Wires pass through the middle of a robot's wrist joint while the motor shaft spins round them. One piece keeps the two apart, and its rear end carries the magnet ring that reports the joint's angle. Distances are from the tube's front end.

- 0 to 9 mm: held in an aluminium flange with an 8 mm bore; must never turn or creep.
- 14 to 72.5 mm: inside a 9.5 mm bore that spins at up to 3,030 rpm.
- 18 to 21 mm: a rubber shaft seal for 8 mm runs on it and keeps grease in.
- 73.2 to 78.1 mm: magnet ring, 9 g, bore 8 H7, locked by its own brass set screw; with that undone, must slip off by hand for service.
- Inside: a plastic liner, 6 mm across.
- No support at the far end.
- 1,800 a year.

One nominal diameter has to be tight at one end and loose at the other. The first 9 mm are therefore ground to 8.03 mm for a press fit in the flange, and the rest to 7.985 mm, which slips through the seal and into the magnet ring. A 0.4 mm chamfer at the far end leads it past the seal's lip.

The lip rubs at π × 8 × 3,030 / 60,000 = 1.3 m/s on one narrow track. Soft metal would wear a groove there, so the tube is stainless 420, hardened and ground. It starts as sawn tube, 9 mm outside and 6 mm inside, since 8 mm tube would leave nothing to grind to 8.03 mm. Before hardening it is faced to 78.1 mm, turned to 8.3 mm outside and chamfered at both ends, with the grinding stock allowed for.

A 6 mm bore takes the liner and leaves a 1 mm wall. That is ample without a far bearing: the ring's 0.09 N bends the free 69 mm by less than a micrometre, against a gap of 0.75 mm to the spinning bore. Both ends of the bore are chamfered.

CAD program (build123d, mm):

```python
"""Small cable tube."""

import math
from types import SimpleNamespace
from build123d import *

LARGE = SimpleNamespace(
    name="Large", r=58, wall=4.5, out=65, port=71, end=-58, blend=11, rim=40, slant=19,
    cap_rows=((45, 18, 57.2), (52, 14, 55.5), (58, 10.5, 52.5), (62, 8.5, 47), (63.5, 8, 39)),  # height, slant, radius
    cap_screw_r=50, cap_screws=((45, 12), (135, 25), (225, 25), (315, 12)), boss_r=4,  # screws: angle, length
    m=4, couplers=10, coupler_length=12, lip=2,
    coupler_r=48, keyhole=9.6, twist=10, spigot_r=42.5, plate=3.5, grease_r=24, way_from=29,  # keyhole coupling
    gear=25, gear_r=55, race_r=45, teeth_r=32, face=-58, spline=11, seat=-24, hat=3,  # strain wave gear
    gear_screws=12, gear_screw_r=51, gear_screw_length=30, output_screw_r=37, output_screw_length=16,
    register_r=40.5, register=4, hat_ring=(94, 1), spline_ring=(66, 1),  # the gear's ground output pilot; its O-rings: bore, cord
    web=6, wave_m=3, wave_screw_r=14.75, wave_screw_length=12,  # wave generator's hub
    front=(35, 47, 7), rear=(30, 42, 7), ledge=1.5, seat_boss=(29, 3.5),  # bearings; the boss round the front one: radius, height
    bore_ring=(48.2, 2.3, 1.5), shaft_ring=(33.9, 2.3, 1.5),  # snap rings SB47 and SW35: groove, width, thickness
    shaft_bore=20, tail=25, nut=23, tube=(18, 1.5), seal=24,  # shaft, cable tube and the seal between them
    preload=(41.6, 35, 0.5, 2),  # wave washer behind the rear bearing: outside, inside, sheet, fitted height
    stator=85, stack=13, coil=5.5, stator_bore=63, stator_rim=2.2, rotor_bore=51, rotor_seat=10,  # frameless motor
    deck=13.5, top=17.5, pilot=3, carrier_r=45, ears=(60, 180, 300), ear_r=48, ear=4.5, ear_screw_length=12, post_r=39.5,  # bearing carrier
    clutch=(39.6, 25.5, 0.5, 1.3), clutch_discs=4, clutch_travel=0.35,  # disc springs: outside, inside, sheet, free height; 390 N, slips at 1.55 N m
    star=2, star_core=16, star_arm=(4.8, 2.4), star_blend=3, hub_r=20.5,  # brake wheel: thickness, core, an arm's root and tip; the springs' seat
    pin_r=30, pin="Brake pin", pin_stem=10.5, pin_stop=0.5,  # the pin drops onto its bush, so far over the carrier
    disc_r=25.5, lines=1000, magnet_r=17.25, chip_r=13.5, pole=1.5,  # encoders
    board_r=50, guide_r=6, motor_lead=270, lead_notch=9,  # board, its wire guide's bore, where the motor's leads rise
    sockets=dict(J1=(-4, 23, 90), J8=(4, 23, 90), J3=(19.5, 10, 90),  # x, y, turn: by the cable tube
                 J2=(29, 23, 0), J9=(31, 15, 0), J4=(31, -9.5, 270), J5=(22, -25.5, 90), J6=(-35, 13, 0), J7=(11, 35, 0), J11=(-11, -41, 180)),  # by the side port; motor, brake, encoder, thermistor
    free=dict(motor=82, thermistor=52, brake=20, encoder=40, J1=33, J8=32, J2=36, J9=30, J3=27, J4=33),  # free lengths of the leads
    solenoid=17, knob=True, motor_wire=("AWG16", 9, 2.1), port_way=((49, 0, 26), (51, 0, 16), (57, 0, 4)), tie=15, arch=22,  # the brake's solenoid, and the wiring
    gear_grams=(470, 110, 600, 130), motor_grams=(164, 168, 120),  # bearing ring, flexspline, toothed ring, wave generator; stator, windings, rotor
    motor_torque=1.4, gear_average=108, gear_peak=157, gear_shock=284, peak=150)  # N m
SMALL = SimpleNamespace(
    name="Small", r=38, wall=4, out=47, port=47.65, end=-41, blend=8, rim=26, slant=20,
    cap_rows=((30.5, 19, 37.5), (36, 15.5, 36), (41.2, 12, 33.3), (44.9, 9.5, 28.6), (46.7, 8.5, 18)),
    cap_screw_r=31, cap_screws=((60, 16), (180, 25), (300, 16)), boss_r=3.5,
    m=3, couplers=8, coupler_length=10, lip=1.5,
    coupler_r=29.5, keyhole=7.2, twist=13, spigot_r=25, plate=3, grease_r=13, way_from=22,
    gear=14, gear_r=35, race_r=27, teeth_r=18, face=-42, spline=8, seat=-18.5, hat=2.5,
    gear_screws=8, gear_screw_r=32, gear_screw_length=20, output_screw_r=21, output_screw_length=12,
    register_r=23.5, register=3.5, hat_ring=(57, 1), spline_ring=(37, 0.6),
    web=4, wave_m=2, wave_screw_r=8, wave_screw_length=8,
    front=(20, 27, 4), rear=(17, 26, 5), ledge=1, seat_boss=(16.5, 2.8),
    bore_ring=(27.8, 1.75, 1.2), shaft_ring=(19.2, 1.75, 1.2),  # SB27 and SW20
    shaft_bore=9.5, tail=14, nut=12, tube=(8, 1), seal=12,
    preload=(25.6, 21.4, 0.3, 1.4),
    stator=50, stack=8, coil=4, stator_bore=35, stator_rim=1.6, rotor_bore=26, rotor_seat=9,
    deck=7, top=10, pilot=2.5, carrier_r=26.5, ears=(80, 205, 280), ear_r=29.5, ear=3.5, ear_screw_length=10, post_r=22.5,
    clutch=(25.7, 14.3, 0.4, 0.9), clutch_discs=2, clutch_travel=0.35,  # 125 N, slips at 0.28 N m
    star=1.5, star_core=14.5, star_arm=(4, 4), star_blend=1.5, hub_r=11,
    pin_r=20.5, pin="Small brake pin", pin_stem=5.5, pin_stop=0,
    disc_r=16, lines=600, magnet_r=14.5, chip_r=11.25, pole=1.28,
    board_r=32.5, guide_r=2.75, motor_lead=325, lead_notch=5.5,
    sockets=dict(J1=(6.7, 18.8, 90), J3=(0, 8.7, 180), J10=(9, 7.3, 180), J2=(20.5, -6.8, 0), J4=(14, 15.7, 180), J5=(2.5, -23.9, 180), J6=(-15.5, 11.5, 180), J7=(-1.5, 15.7, 180)),
    free=dict(motor=60, brake=17, encoder=30, J1=25, J10=18, J2=20, J3=17, J4=31),
    solenoid=14, knob=False, motor_wire=("AWG22", 1.9, 1.3), port_way=((30.5, 0, 16), (34, 0, 4)), tie=8, arch=11,
    gear_grams=(150, 40, 180, 40), motor_grams=(40, 43, 33),
    motor_torque=0.25, gear_average=11, gear_peak=28, gear_shock=54, peak=28)
MEDIUM = SimpleNamespace(**vars(SMALL) | dict(  # the elbow: a stronger gear and motor round the wrists' bearings, brake wheel and encoders
    name="Medium", r=44, out=68, port=56, end=-62, blend=9, rim=28,
    cap_rows=((32.6, 19, 43.5), (37.5, 16, 42), (42, 13, 39.3), (45, 11.5, 34.8), (46.3, 11, 27)),
    cap_screw_r=37, cap_screws=((60, 12), (180, 20), (300, 12)),
    couplers=12, coupler_r=34.5, twist=11, spigot_r=30, grease_r=16, way_from=25,
    gear=17, gear_r=40, race_r=32, teeth_r=22, face=-62, spline=9, seat=-35.5, hat=3,
    gear_screws=12, gear_screw_r=37, gear_screw_length=25, output_screw_r=26, output_screw_length=14,
    register_r=28.5, hat_ring=(67, 1), spline_ring=(45, 0.8),
    stator=60, stack=13, coil=4.5, stator_bore=40, stator_rim=1.8, rotor_bore=30, rotor_seat=13,
    deck=-4, top=-1, carrier_r=31.5, ear_r=34.5, ear=4.5,
    clutch_discs=5,  # 315 N, slips at 0.7 N m
    board_r=38.5, lead_notch=7,
    sockets=dict(J10=(6.7, 18.8, 270), J3=(0, 8.7, 180), J2=(18.5, 8.8, 0), J4=(14, 17.5, 180), J5=(2.5, -26.5, 180), J6=(-15.5, 11.5, 180), J7=(-1.5, 15.7, 180)),
    free=dict(motor=75, brake=17, encoder=34, J10=27, J2=32, J3=18, J4=45),
    solenoid=17, knob=True, motor_wire=("AWG20", 4.5, 1.6), port_way=((38, 0, 20), (42, 0, 8)), tie=8, arch=20,
    gear_grams=(200, 55, 250, 55), motor_grams=(85, 80, 55),
    motor_torque=0.6, gear_average=51, gear_peak=70, gear_shock=143, peak=70))
BARREL = SimpleNamespace(**vars(MEDIUM) | dict(  # the forearm's barrel holds only wires, so its cap is shallow
    name="Barrel", rim=25, cap_screws=((60, 10), (180, 10), (300, 10)),
    cap_rows=((29.5, 20, 43.8), (30.7, 20, 42.7), (32, 20, 40), (33.1, 20, 35), (33.7, 20, 27))))
RATIO = 101  # flexspline held, toothed ring as output
GEAR_EFFICIENCY = 0.8
GEAR_FIT = 0.015
TUBE_FIT = 0.03
NOSE_RELIEF = 0.1  # the shaft's nose passes the front bearing freely, and guides the rotor into the stator
SPIGOT = 6  # length of a coupling's spigot
TUBE_FOOT = 2 - SPIGOT  # where the cable tube stands in its flange
LINER, LINER_PLAY = 0.5, 0.6  # the wall of the cable tube's PTFE liner, and its room to grow when warm
POST = 12
INNER_PLATE = 2
SPACER = 5
STAR_TOP = 3
MAGNET_GAP = 1.3
PIN_LIFT = 3.5
PIN_D = 4
BRACKET = (6, 15, 5.5)  # encoder bracket: radial, across, high
for s in (LARGE, MEDIUM, BARREL, SMALL):
    s.port_r = s.r - 0.5
    s.seam = s.out + s.end
    s.hub = s.out + s.face  # coupling face to the gear's output face
    s.front_top = s.seat + s.front[2]
    s.floor = s.front_top + s.ledge
    s.nose = s.front[0] - NOSE_RELIEF
    s.stack_z = s.floor + 1 + s.coil
    s.shaft_end = s.face + s.spline + 1
    s.rear_z = s.top - s.ledge - s.preload[3] - s.rear[2]
    s.hub_z = STAR_TOP + s.clutch[3] + (s.clutch_discs - 1) * s.clutch[2] - s.clutch_travel  # over the carrier
    s.grease_screw = 4 * round((s.port_r - s.spigot_r) / 4)
    s.rated = min(s.gear_average, s.motor_torque * RATIO * GEAR_EFFICIENCY)
    s.plate_z = s.top + POST
    s.board_z = s.plate_z + INNER_PLATE + SPACER
    s.tube_end = s.board_z - MAGNET_GAP - 0.6
    s.tube_length = s.tube_end + s.out - TUBE_FOOT
    s.tube_grip = s.hub - TUBE_FOOT
    s.tube_bore = s.tube[0] - 2 * s.tube[1]
    s.liner_length = s.tube_length - LINER_PLAY
    s.liner_stop = (s.tube_bore - LINER) / 2  # the liner stands proud of the metal at both ends
    s.stroke = PIN_LIFT - s.pin_stop
    s.notch_r = s.post_r + 3.5
    s.star_r = s.pin_r - PIN_D / 2 - 0.5
    s.bracket_r = s.pin_r - 0.5 + BRACKET[0] / 2
    s.lead_r = (s.stator / 2 - s.stator_rim + s.stator_bore / 2 + 1.3) / 2


def corners(profile):
    """A profile's corners (r, z); a third number chamfers that corner."""
    points = []
    for k, p in enumerate(profile):
        if len(p) == 2:
            points.append(p)
            continue
        for q in (profile[k - 1], profile[(k + 1) % len(profile)]):
            share = p[2] / math.dist(p[:2], q[:2])
            points.append((p[0] + (q[0] - p[0]) * share, p[1] + (q[1] - p[1]) * share))
    return points


def outline(points, plane=Plane.XY):
    return plane * Face(Wire.make_polygon([(p[0], p[1], 0) for p in map(tuple, points)]))


def half_section(profile):
    return outline(corners(profile), Plane.XZ)


def cable_tube_profile(s, stock=0):
    """Only its foot is ground to the press size; the rest slips through the seal and into the magnet ring, led by the long chamfer."""
    inner, foot, slip = s.tube_bore / 2, (s.tube[0] + TUBE_FIT) / 2 + stock, (s.tube[0] - GEAR_FIT) / 2
    side = [(foot, s.tube_length, 0.4 + foot - slip)] if stock else [(foot, s.tube_grip), (slip, s.tube_grip), (slip, s.tube_length, 0.4)]
    return [(inner, 0, 0.2), (foot, 0, 0.3 + stock), *side, (inner, s.tube_length, 0.2)]


profile = cable_tube_profile(SMALL)

with BuildPart() as piece:
    revolve(half_section(profile))

result = piece.part
```
